Housing for the worm drive that swings a robot's right arm; it also hangs the arm on the chest. Datum: the chest pivot, x outward, y forward, z up, mm.

- Pivot: 12 mm steel sleeve along y, between plates 52 apart. Each plate is 6 thick, with a lug of 14 radius round the pivot; from 30 inboard of the pivot it reaches lower. The case swings outward, 10 to 62 degrees from hanging straight.
- Wheel: 66 diameter, 16 wide, axle along x at z -51, middle at x -13. Its 6808 bearing (40 x 52 x 7) lies at x 12 to 19; a turning flange starts at x 22.
- Lid: on x -28, screws at y ±15, z -16 and -85. It carries the lift drive, which loads it with up to 240 N along z at x -66.
- Worm: 20 diameter, upright at x -13, y -38. 608 bearing (22 x 7) from z -27 up, under a cap with screws ±11.5 in x and ±8.5 in y from the worm; 6802 (24 x 5) from z -77 up.
- Servo below: lugs against z -100, case y -53.5 to 12.5, screws at y -57.5 and 16.5, x -13 ±8.5; horn 33 wide, top at z -82. On the horn lies the coupling to the worm, a disc 32 wide and 4 thick that slides 0.8 each way.

Peak 11 N m at the wheel, 367 N along the worm. Greased, indoors. Five a year.

One body has to hold two crossed axes and the pivot in line, so I print it in one piece. PETG filament suits so bulky a part at five a year. Print accuracy isn't enough for bearings, so the three seats are printed full and bored, and the pivot hole is drilled out.

The wheel's chamber is 67 mm wide and opens toward the lid. Wheel and 6808 both enter there, and the bearing stops against a lip at x 19.

The 608 is pressed in from above, into a 21.95 mm seat, on to a floor at z -27. That floor takes the worm's thrust downward and the cap takes it upward. The lower seat is 24.03 mm, so the 6802 slides and carries side load only.

The pivot barrel is 22 mm across, bored 12.3 for the sleeve, and clears each plate by 0.3 mm. Windows beside the horn give access to the coupling. A raised pad on the lid side has a grease port and a vent.

The part in FreeCAD (millimetres):

```python
"""Right worm case."""

import math
import FreeCAD as App
import Part
from FreeCAD import Vector

PLAY, SLIP, LEAD_IN = 0.3, 0.15, 0.5  # a side where prints run; over both sides, where the cap only fits in; chamfer
PRESS = 0.05
PILOT = {2.2: 1.7, 2.9: 2.3, 3.5: 2.8, 4.2: 3.3}  # for tapping screws
BEARINGS = {"6808": (40, 44.5, 52, 7), "6802": (15, 17.9, 24, 5), "6803": (17, 19.9, 26, 5), "688": (8, 10.6, 16, 5), "608": (8, 12.5, 22, 7)}  # bore, inner ring, outside, width
PLATE_GAP = 52
INSIDE = PLATE_GAP / 2
LARGE = dict(ends=(-15.5, 50.5), w=30, top=-8, lugs=(-21.5, -18), bottom=-64, holes=(-19.5, 54.5), rows=(-8.5, 8.5), hole=4, ear=4, lead=-58)  # 66 x 30 case
SHOULDER_Z = -51
WORM_X = -13
WORM_M = 2
WHEEL_TEETH = 30
WORM_D = 16
WORM_Y = (WORM_M * WHEEL_TEETH + WORM_D) / 2
CASE_X, CASE_Y, CASE_Z, CASE_BOSS, CASE_END, HINGE_D, PIVOT_HOLE = (-28, 4), (-62, 38), (-89.5, -15), 68, 21, 22, 12.3
WHEEL_D = WORM_M * (WHEEL_TEETH + 3)  # over the corners of its throat
WORM_HORN = -82
WORM_FLOAT = 0.5
HORN_ROOM = 36
WORM_SEAT = -27
WORM_FOOT = -77
WHEEL_SEAT = 12
WORM_CAP_HALF = 12.2
WORM_CAP_SCREWS = [(x, y) for x in (-11.5, 11.5) for y in (-8.5, 8.5)]
CASE_PAD, CASE_PAD_H, GREASE_PORT, VENT = (-56, -38, -74, -23, 6), 1.5, (-46, -47), (-43, -32)  # beside the worm, on the lid's side: y, z and corner radius; y, z
LID_SCREWS = [(y, z) for y in (-15, 15) for z in (-16, -85)]
RING_SLIP = 0.03
FACING = {"x": App.Rotation(Vector(1, 1, 1), 120), "y": App.Rotation(Vector(1, 0, 0), 90), "z": App.Rotation()}
ALONG = {"x": Vector(1, 0, 0), "y": Vector(0, 1, 0), "z": Vector(0, 0, 1)}
ACROSS = {"x": Vector(0, 1, 0), "y": Vector(1, 0, 0), "z": Vector(1, 0, 0)}
FAR = 400


def disc(d, u=0, v=0):
    return Part.Face(Part.Wire(Part.Circle(Vector(u, v, 0), Vector(0, 0, 1), d / 2).toShape()))


def outline(*corners):
    """A polygon; a corner's third number rounds it."""
    points = [Vector(u, v, 0) for u, v, *_ in corners]
    runs = []
    for i, (_, _, *r) in enumerate(corners):
        point = points[i]
        if r and r[0]:
            back = (points[i - 1] - point).normalize()
            ahead = (points[(i + 1) % len(points)] - point).normalize()
            half = back.getAngle(ahead) / 2
            reach = r[0] / math.tan(half)
            middle = (back + ahead).normalize() * (r[0] / math.sin(half) - r[0])
            runs.append((point + back * reach, point + middle, point + ahead * reach))
        else:
            runs.append((point,))
    edges = []
    for run, following in zip(runs, runs[1:] + runs[:1]):
        if len(run) == 3:
            edges.append(Part.Arc(*run).toShape())
        edges.append(Part.LineSegment(run[-1], following[0]).toShape())
    return Part.Face(Part.Wire(edges))


def oblong(u0, u1, v0, v1, r=0):
    return outline((u0, v0, r), (u1, v0, r), (u1, v1, r), (u0, v1, r))


def pad(face, axis, a, b, at=App.Placement()):
    """Extrudes a face from a to b along an axis. Its coordinates are y z, x z or x y."""
    face.Placement = at * App.Placement(ALONG[axis] * min(a, b), FACING[axis])
    return face.extrude(at.Rotation.multVec(ALONG[axis]) * abs(b - a))


def bore(axis, d, a, b, *spots, at=App.Placement()):
    return [pad(disc(d, *spot), axis, a, b, at) for spot in spots]


def block(x0, x1, y0, y1, z0, z1, at=App.Placement()):
    return Part.makeBox(x1 - x0, y1 - y0, z1 - z0, Vector(x0, y0, z0)).transformed(at.toMatrix())


def turned(axis, profile, at=App.Placement()):
    """Revolves a profile of (diameter, place along the axis)."""
    points = [ACROSS[axis] * (d / 2) + ALONG[axis] * place for d, place in profile]
    face = Part.Face(Part.makePolygon(points + points[:1]))
    return face.revolve(Vector(0, 0, 0), ALONG[axis], 360).transformed(at.toMatrix())


def seat(axis, d, mouth, floor, at=App.Placement()):
    """A round seat with a lead-in at its mouth."""
    return turned(axis, [(0, mouth), (d + 2 * LEAD_IN, mouth), (d, mouth + math.copysign(LEAD_IN, floor - mouth)), (d, floor), (0, floor)], at)


def housing_seat(bearing):
    """Diameter and depth of the seat that a bearing is pressed into."""
    return BEARINGS[bearing][2] - PRESS, BEARINGS[bearing][3]


def servo_holes(size):
    return [(x, y) for x in size["holes"] for y in size["rows"]]


ON_WHEEL = App.Placement(Vector(0, 0, SHOULDER_Z), App.Rotation())
ON_WORM = App.Placement(Vector(WORM_X, -WORM_Y, 0), App.Rotation())
SWING_SERVO = ON_WORM * App.Placement(Vector(0, 0, WORM_HORN), App.Rotation(Vector(0, 0, 1), 90))
WORM_CAP_Z = WORM_SEAT + BEARINGS["608"][3]
FOOT_SEAT = BEARINGS["6802"][2] + RING_SLIP, WORM_FOOT - PLAY, WORM_FOOT + BEARINGS["6802"][3] + WORM_FLOAT  # diameter, mouth and floor: this bearing slides, so that the 608 alone takes the thrust


def make_right_worm_case():
    (x0, x1), (y0, y1), (z0, z1), lugs = CASE_X, CASE_Y, CASE_Z, WORM_HORN + LARGE["lugs"][1]
    outer, width, top, (_, mouth, floor) = *housing_seat("6808"), housing_seat("608"), FOOT_SEAT
    case = pad(outline((y0, lugs), (-WORM_Y + LARGE["ends"][0] - PLAY, lugs), (-WORM_Y + LARGE["ends"][0] - PLAY, z0), (-WORM_Y + LARGE["ends"][1] + PLAY, z0),
                       (-WORM_Y + LARGE["ends"][1] + PLAY, lugs), (22, lugs), (22, z0 + 3), (y1, z0 + 21, 14), (y1, z1, 18), (y0, z1, 7)), "x", x0, x1)
    case = case.common(pad(outline((x0, y0, 4), (x1, y0, 5), (x1, FAR), (x0, FAR)), "z", -FAR, 0))
    case = case.fuse(turned("x", [(0, x1), (CASE_BOSS, x1), (CASE_BOSS, CASE_END - 2), (CASE_BOSS - 4, CASE_END), (0, CASE_END)], ON_WHEEL))
    hinge = pad(outline((x0, -34), (x0, -10), (-HINGE_D / 2, 0), (HINGE_D / 2, 0), (CASE_END - 4, -20), (CASE_END - 4, -34)), "y", PLAY - INSIDE, INSIDE - PLAY)
    hinge = hinge.fuse(pad(disc(HINGE_D), "y", PLAY - INSIDE, INSIDE - PLAY))
    case = case.fuse(hinge).removeSplitter()
    for side in (-1, 1):
        case = case.cut(seat("y", PIVOT_HOLE, side * (INSIDE - PLAY), 0))
    case = case.cut(seat("x", WHEEL_D + 1, x0, 0, ON_WHEEL))
    case = case.cut(turned("x", [(0, 0), (outer + 4, 0), (outer + 1.5, 2), (outer + 1.5, WHEEL_SEAT - 2), (outer, WHEEL_SEAT - 0.5), (outer, WHEEL_SEAT + width), (outer - 4, WHEEL_SEAT + width),
                                 (outer - 4, CASE_END), (0, CASE_END)], ON_WHEEL))
    case = case.cut(turned("z", [(0, lugs), (HORN_ROOM, lugs), (HORN_ROOM, mouth), (WORM_D + 7, mouth), (WORM_D + 7, WORM_SEAT - 3), (top[0] - 3.5, WORM_SEAT - 3),
                                 (top[0] - 3.5, WORM_SEAT), (0, WORM_SEAT)], ON_WORM))
    case = case.cut(block(-FAR, FAR, -WORM_CAP_HALF - SLIP / 2, WORM_CAP_HALF + SLIP / 2, WORM_CAP_Z, z1, ON_WORM))
    case = case.cut(seat("z", top[0], WORM_CAP_Z, WORM_SEAT, ON_WORM))
    case = case.cut(seat("z", *FOOT_SEAT, ON_WORM))
    case = case.cut(bore("z", PILOT[2.9], WORM_CAP_Z - 8, WORM_CAP_Z, *WORM_CAP_SCREWS, at=ON_WORM))
    case = case.cut(block(-WORM_D / 2 - 3.5, WORM_D / 2 + 3.5, 0, 15, floor, WORM_SEAT - 3, ON_WORM))  # where worm and wheel meet
    case = case.cut(pad(outline((0, floor), (0, floor - 2), (15.5, floor - 2), (15.5, mouth - 2), (21, mouth - 2), (21, floor)), "x", -WORM_D / 2, WORM_D / 2, ON_WORM))  # blunts the lower seat's wall toward the wheel
    case = case.cut(block(x0, x1, -WORM_Y - 12, -WORM_Y + 12, z0, mouth))  # the horn's windows
    case = case.cut(bore("z", PILOT[3.5], LARGE["lugs"][1], LARGE["lugs"][1] + 11, *servo_holes(LARGE), at=SWING_SERVO))
    case = case.cut(bore("x", PILOT[2.9], x0, x0 + 11, *LID_SCREWS))
    case = case.fuse(pad(oblong(*CASE_PAD), "x", x0 - CASE_PAD_H, x0)).removeSplitter()
    case = case.makeFillet(CASE_PAD_H - 0.2, [e for e in case.Edges if e.CenterOfMass.x < x0 - CASE_PAD_H + 0.01])
    case = case.cut(bore("x", 5, x0 - CASE_PAD_H, x0 + 1, GREASE_PORT))
    case = case.cut(bore("x", 3, x0 - CASE_PAD_H, WORM_X, GREASE_PORT, VENT))
    return case.removeSplitter()


result = make_right_worm_case()
Part.show(result)
```
